A tilting camera needs a holder that hangs from one servo horn, with no pivot opposite. The datum is the tilt axis at the face of the servo's boss; "out" is away from the servo. The horn's 7 mm hub runs from 0.4 to 4.8 mm out, with a 1.2 mm blade at its outer end and 1 mm holes up to 14.2 mm along its single arm. Two 1.4 × 4 mm self-tapping screws, driven from outside through these holes, hold it. The servo and its ears reach 21.6 mm ahead of the axis, 10.4 mm behind and 5.9 mm above. The deck that carries the servo lies 6.35 mm below the axis and runs under the arm. The camera is 19 or 20 mm wide, up to 20 mm tall and deep, and centred on two M2 screws a side, 5.6 mm apart; its middle lies 8.5 mm inward. It must tilt from 35° down to 85° up. It weighs 12 g, sees 5 times gravity and may be knocked sideways with 10 N. Make 2,000 yearly.

Clearance sets the height of the camera. With its screws 23.4 and 29 mm up and 1.3 mm ahead of the axis, a 20 mm body tipped 35° down passes 0.9 mm above the servo's ear. Tipped 85° up, the floor clears the rear ear by about 2 mm.

The arm is 12.2 mm wide and 3 mm thick. A sideways knock bends it most beside the hub, where the horn's recess thins it: 10 N × 21.5 mm over about 12 mm³ is 18 MPa, comfortable for polycarbonate. A collar lengthens the hub's bore to 3.2 mm, so the hub and not the blade takes the moment.

The camera gap is 20.2 mm at the floor and opens toward the tips; a 19 mm camera needs washers, a 20 mm one rounded lower edges. For injection moulding I draw the part along the tilt axis, which frees the horn seat and the camera holes. One slide forms the gap.

CAD program (OpenSCAD, mm):

```openscad
/*
Camera cradle. Long arm, floor and short cheek; the origin is on the tilt axis, 8 mm inward of the boss's face.

+x is ahead, +z is up and out is -y; the boss's face is at y = -8 and the servo's bottom at y = 17.4.
*/

$fn = 96;

DRAFT = 0.75;  // on faces along the pull of a mould
SLIGHT_DRAFT = 0.55;
SLOPE = tan(DRAFT);
LEAD_IN = 0.3;
HORN_Z = 30.2;  // outer face and foot of the hub, above the servo's bottom
HUB_Z = 25.8;
HUB_D = 7;
HORN_T = 1.2;
HORN_ROOT_W = 5.8;
HORN_TIP_W = 3.8;
HORN_HOLES = [for (k = [0:5]) 4.7 + 1.9 * k];
TILT_HORN_ARMS = [HORN_HOLES[5]];
TILT_HORN_SCREWS = [HORN_HOLES[2], HORN_HOLES[5]];
HORN_PLAY = 0.15;  // round a horn in its recess, whose walls open to lead it in
RECESS_DRAFT = 4;
COLLAR_D = 9.4;  // a collar takes the whole length of the hub, so that no moment bends the blade
HUB_BORE = HUB_D + 0.1;
CRUSH_RIBS = 6;  // in its bore; they take up the scatter of both mouldings
CRUSH_RIB_D = 1;
CRUSH = 0.05;
HORN_SCREW_L = 4;
HORN_PILOT = 1.2;
TIP_ROOM = 0.8;
TILT_SERVO_Y = 17.4;
ARM_W = 12.2;
ARM_T = 3;
ARM_Y = -9.8;
ARM_HEEL = 5;
ARM_TIP = 33.4;
ARM_R = 4.5;
CAMERA_GAP = 20.2;  // for a standard micro FPV camera, 19 or 20 wide
CHEEK_T = 3.4;
FLOOR_Z = 13;
FLOOR_T = 3;
FLOOR_CHAMFER = 2;
FLOOR_R = 1.6;
CRADLE_R = 1;
CRADLE_EDGE_R = 0.6;
CAMERA_X = 1.3;  // for its M2 side screws
CAMERA_ZS = [23.4, 29];
CAMERA_HOLE = 2.2;
CAMERA_SINK_D = 4;

half = ARM_W / 2;
eps = 0.01;
slice = 0.001;  // thickness of the sections that a hull joins
EDGE_STEPS = 12;

// A prism on a convex outline that narrows away from it, with its far edge rounded.
module drafted(height, angle = DRAFT, edge_r = 0) {
    centre = (height - edge_r) * tan(angle) + edge_r / cos(angle);
    sections = concat([[0, 0]], [
        for (i = [0:EDGE_STEPS])
            let (a = angle + (90 - angle) * i / EDGE_STEPS)
            [height - edge_r + edge_r * sin(a), centre - edge_r * cos(a)]
    ]);
    hull()
        for (s = sections)
            translate([0, 0, max(0, s[0] - slice)])
                linear_extrude(slice)
                    offset(delta = -s[1])
                        children();
}

// Puts z = 0 on the arm's inner face, with +z out.
module inner_face() {
    translate([0, ARM_Y, 0])
        rotate([90, 0, 0])
            children();
}

module top() {
    translate([half - ARM_R, ARM_TIP - ARM_R]) circle(ARM_R);
    translate([CRADLE_R - half, ARM_TIP - CRADLE_R]) circle(CRADLE_R);
}

module arm_outline() {
    hull() {
        top();
        for (side = [-1, 1])
            translate([side * (half - ARM_R), ARM_R - ARM_HEEL])
                circle(ARM_R);
    }
}

module cradle_outline() {
    hull() {
        top();
        for (side = [-1, 1])
            translate([side * (half - CRADLE_R), FLOOR_Z + FLOOR_CHAMFER + CRADLE_R * tan(22.5)])
                circle(CRADLE_R);
        translate([FLOOR_CHAMFER - half, FLOOR_Z])
            square([ARM_W - 2 * FLOOR_CHAMFER, FLOOR_T]);
    }
}

// The fillet under the floor, which ends on the planes of the floor's chamfers.
module floor_fillet() {
    centre_z = FLOOR_Z + CRADLE_R * tan(SLIGHT_DRAFT) - CRADLE_R / cos(SLIGHT_DRAFT);
    steps = 24;
    arc = [
        for (i = [0:steps])
            let (a = 180 - (90 - SLIGHT_DRAFT) * i / steps)
            [CRADLE_R * (1 + cos(a)), centre_z + CRADLE_R * sin(a)]
    ];
    intersection() {
        translate([-half, ARM_Y, 0])
            rotate([90, 0, 90])
                linear_extrude(ARM_W)
                    polygon(concat(arc, [
                        [CRADLE_R, FLOOR_Z + 2 * eps],
                        [-2 * eps, FLOOR_Z + 2 * eps],
                        [-2 * eps, centre_z]
                    ]));
        translate([0, -eps, 0])
            inner_face()
                mirror([0, 0, 1])
                    drafted(2 * CRADLE_R, SLIGHT_DRAFT)
                        polygon([
                            [-half, FLOOR_Z + FLOOR_CHAMFER],
                            [0, FLOOR_Z + FLOOR_CHAMFER - half],
                            [half, FLOOR_Z + FLOOR_CHAMFER]
                        ]);
    }
}

// The hub, with an arm along x to each end hole; its walls open upward.
module horn_recess(arms) {
    height = 2 * HORN_T;
    flare = height * tan(RECESS_DRAFT);
    hub = HUB_D / 2 + HORN_PLAY;
    tip = HORN_TIP_W / 2 + HORN_PLAY;
    root = HORN_ROOT_W / 2 + HORN_PLAY;
    cylinder(h = height, r1 = hub, r2 = hub + flare);
    for (reach = arms) {
        translate([reach, 0, 0])
            cylinder(h = height, r1 = tip, r2 = tip + flare);
        hull()
            for (s = [[0, 0], [height - slice, flare]])
                translate([0, 0, s[0]])
                    linear_extrude(slice)
                        polygon([
                            [0, -root - s[1]], [reach, -tip - s[1]],
                            [reach, tip + s[1]], [0, root + s[1]]
                        ]);
    }
}

// The room of a horn whose blade lies on z = 0: its recess, the ribbed bore for its hub and a pilot for each screw.
module horn_seat(arms, screws) {
    bore = HUB_BORE / 2;
    mouth = HUB_D / 2 + HORN_PLAY;
    depth = HORN_SCREW_L - HORN_T + TIP_ROOM;
    horn_recess(arms);
    difference() {
        rotate_extrude()
            polygon([
                [0, -depth], [bore, -depth], [bore, -LEAD_IN],
                [mouth, 0], [mouth, eps], [0, eps]
            ]);
        for (k = [0:CRUSH_RIBS - 1])
            rotate([0, 0, k * 360 / CRUSH_RIBS])
                translate([(HUB_D + CRUSH_RIB_D) / 2 - CRUSH, 0, -LEAD_IN - depth])
                    cylinder(h = depth, d = CRUSH_RIB_D);
    }
    for (r = screws)
        translate([r, 0, -depth])
            cylinder(h = depth + eps, d = HORN_PILOT);
}

// The room between the cheeks, which opens by the draft toward their tips and runs on past them.
module camera_gap() {
    floor_top = FLOOR_Z + FLOOR_T;
    rise = ARM_TIP - floor_top;
    near = ARM_Y + rise * SLOPE;
    far = near + CAMERA_GAP;
    spread = 2 * rise * SLOPE;
    translate([-ARM_W, 0, 0])
        rotate([90, 0, 90])
            linear_extrude(2 * ARM_W)
                offset(r = FLOOR_R) offset(delta = -FLOOR_R)
                    polygon([
                        [near, floor_top], [far, floor_top],
                        [far + spread, floor_top + 2 * rise],
                        [near - spread, floor_top + 2 * rise]
                    ]);
}

// A countersunk hole down from z = 0.
module camera_hole() {
    sink = CAMERA_SINK_D / 2;
    translate([0, 0, -CHEEK_T - 1])
        cylinder(h = CHEEK_T + 1 + eps, d = CAMERA_HOLE);
    translate([0, 0, -sink])
        cylinder(h = sink + eps, r1 = 0, r2 = sink + eps);
}

difference() {
    union() {
        // the long arm, and beside it the block that becomes floor and cheek
        inner_face()
            drafted(ARM_T, DRAFT, CRADLE_EDGE_R)
                arm_outline();
        inner_face()
            mirror([0, 0, 1])
                drafted(CAMERA_GAP + CHEEK_T, SLIGHT_DRAFT, CRADLE_EDGE_R)
                    cradle_outline();
        floor_fillet();
        // collar for the single horn
        collar = TILT_SERVO_Y - HUB_Z - ARM_Y;
        inner_face()
            translate([0, 0, -collar])
                cylinder(h = collar + eps, d = COLLAR_D);
    }
    camera_gap();
    // two countersunk camera holes a side
    for (outside = [[ARM_Y - ARM_T, -1], [ARM_Y + CAMERA_GAP + CHEEK_T, 1]], z = CAMERA_ZS)
        translate([CAMERA_X, outside[0], z])
            rotate([-90 * outside[1], 0, 0])
                camera_hole();
    // seat for the single horn
    translate([0, TILT_SERVO_Y + HORN_T - HORN_Z, 0])
        rotate([90, 0, 0])
            rotate([0, 0, 90])
                horn_seat(TILT_HORN_ARMS, TILT_HORN_SCREWS);
}
```
